A bought paddle latch drops into a door from the front and has to be held from behind. Design the piece that holds it. Each cabinet has two doors with one latch each, so 400 a year.

Take the door's front face and the latch's centre as datum. The door is 2.5 mm sheet with an opening 115 long and 89 high. The latch's flange lies on a foam seal in front, 2 mm thick, which must end up at 1.4. In that position the latch's flat back is 30 behind the door's front face. The back has two M5 threads, 10 deep, 28 from the centre toward the bolt and 14.5 above and below it.

Fingers pull the paddle with about 20 N, and the door's seal pushes on the bolt with about 40 N. No holes or studs in the visible door, please.

With no fixing allowed in the door, the latch has to clamp itself: flange in front, something that spans the opening behind. I fold a U from 2.5 mm DC01 sheet, 25 mm wide, and powder coat it.

Its legs stand on the door's back and its web lies across the latch. The inside height is 27.5 mm, which is 30 less the door's 2.5. When the two M5 screws draw the web onto the latch, the foam is at 1.4 mm and can't be squeezed further, however hard they are tightened.

The legs' inner faces are 95.5 mm apart, so each stands 3.25 mm outside the 89 mm opening. The screw holes are 5.5 mm, 29 apart. An M5 x 12 screw then has 9.5 mm left for the 10 mm thread. The loads are tens of newtons, so the sheet already used for the door is ample.

The model, in OpenSCAD:

```openscad
// Latch bridge. Its legs stand on the door; when its web meets the latch, the seal under the flange is squeezed.

$fn = 96;

CLEAR_M5 = 5.5;  // clearance hole, ISO 273
SHEET = 2.5;  // thickness of the door and of the bridge, and the bridge's inside bend radius
LATCH_BACK = 30;
BRIDGE_X = 28;
BRIDGE_W = 25;
BRIDGE_SPAN = 98;  // between the middles of the legs
LATCH_SCREWS = [for (side = [-1, 1]) [BRIDGE_X, side * 14.5]];
eps = 0.01;

// Tall rectangle that stands on y = bottom, its corners rounded.
module rounded(width, bottom, r) {
    translate([-width / 2, bottom])
        offset(r = r) offset(delta = -r)
            square([width, 2 * LATCH_BACK]);
}

// Section of the bent sheet: inside radius t, outside radius 2 * t.
module folded(t) {
    difference() {
        rounded(BRIDGE_SPAN + t, -LATCH_BACK - t, 2 * t);
        rounded(BRIDGE_SPAN - t, -LATCH_BACK, t);
        // open top, where the legs end
        translate([-BRIDGE_SPAN, -t])
            square([2 * BRIDGE_SPAN, 3 * LATCH_BACK]);
    }
}

module bridge() {
    difference() {
        translate([BRIDGE_X, 0, 0])
            rotate([90, 0, 90])
                linear_extrude(height = BRIDGE_W, center = true)
                    folded(SHEET);
        for (p = LATCH_SCREWS)
            translate([p[0], p[1], -LATCH_BACK - SHEET - eps])
                cylinder(d = CLEAR_M5, h = SHEET + 2 * eps);
    }
}

bridge();
```
